On a robot's wrist, this piece draws the tool flange onto the pressed square of its shaft and keeps it there while 300 N·m reverses and 60 kg hangs from it. Measured back from the tool face, the flange has a recess 50 across and 6 deep with a 13.5 hole in its middle, and the shaft's end lies at 14 with an M12 thread 20 deep. The square is 20 long and 0.03 over its hole of 22, and the flange's back, at 34, bears on the shaft's shoulder, 29 across within its chamfer, and only lightly on a bearing's spacer round it. It can only be reached from the front. Tools leave a hole for it, 28 across within the recess and 16 across to 30 ahead of the face. Twenty are made a year.

The square takes the torque, so this is purely a clamping screw, but one with no room for a normal head: a tool covers the recess. I spread the head out instead. A collar of 26, 6 thick, fills the recess's depth and ends flush with the tool face, and a stub of 14 stands 27 ahead of it, inside the tool's hole. Two flats, 11 apart, give a spanner its grip, and a 4 mm cross hole lies near the tip.

Behind the collar the M12 thread has 16 mm in the shaft. The neck between them is relieved to 9.2, or 66 mm². The 60 kg weigh only 0.6 kN, but with their centre 200 ahead of the tool face they tip the flange with 138 N·m about its back, which takes 9.5 kN to hold at the shoulder's rim. A clamping force of 20 kN is twice that, and pulls the neck with 300 MPa, plus the twist of tightening. That calls for 42CrMo4 rather than plain steel. The piece is turned from bar, then the flats are milled.

The stub alone can't draw the flange on. With the flange at the mouth of the square, the thread ends 4 mm short of the shaft, and pressing the flange home takes some 25 kN, more than the stub's 20. So an M12 threaded rod of class 8.8, 80 long, is first screwed into the shaft, and a nut and a thick washer on it pull the flange home. Then the stub takes the rod's place, with threadlocker, as the reversing load could work a dry screw loose.

CAD program (CadQuery, mm):

```python
"""Centre stub. The screw that clamps the tool flange on its shaft."""

import cadquery as cq

BOTH = (1, -1)
LEAD_IN = 0.5
FLANGE_RECESS = (50, 6)
STUB, STUB_COLLAR, STUB_HOLE = (14, 27), (26, FLANGE_RECESS[1]), (4, 7)  # its cross hole: size, and how far from the end

d, length = STUB
collar_d, collar = STUB_COLLAR

# The half section, its outer corners chamfered
section = [
    (0, -30),
    (12 / 2 - LEAD_IN, -30),
    (12 / 2, -30 + LEAD_IN),
    (12 / 2, -collar - 4 - LEAD_IN),
    (12 / 2 - LEAD_IN, -collar - 4),
    (9.2 / 2, -collar - 4),
    (9.2 / 2, -collar),
    (collar_d / 2 - LEAD_IN, -collar),
    (collar_d / 2, -collar + LEAD_IN),
    (collar_d / 2, -LEAD_IN),
    (collar_d / 2 - LEAD_IN, 0),
    (d / 2, 0),
    (d / 2, length - LEAD_IN),
    (d / 2 - LEAD_IN, length),
    (0, length),
]
stub = cq.Workplane("XZ").polyline(section).close().revolve(360, (0, 0), (0, 1))

# for a spanner of 11
flats = (
    cq.Workplane("XY", origin=(0, 0, length))
    .pushPoints([(s * (5.5 + d) / 2, 0) for s in BOTH])
    .rect(d - 5.5, 2 * d)
    .extrude(-14)
)
cross_hole = (
    cq.Workplane("YZ", origin=(0, 0, length - STUB_HOLE[1]))
    .circle(STUB_HOLE[0] / 2)
    .extrude(d, both=True)
)

result = stub.cut(flats).cut(cross_hole)
```
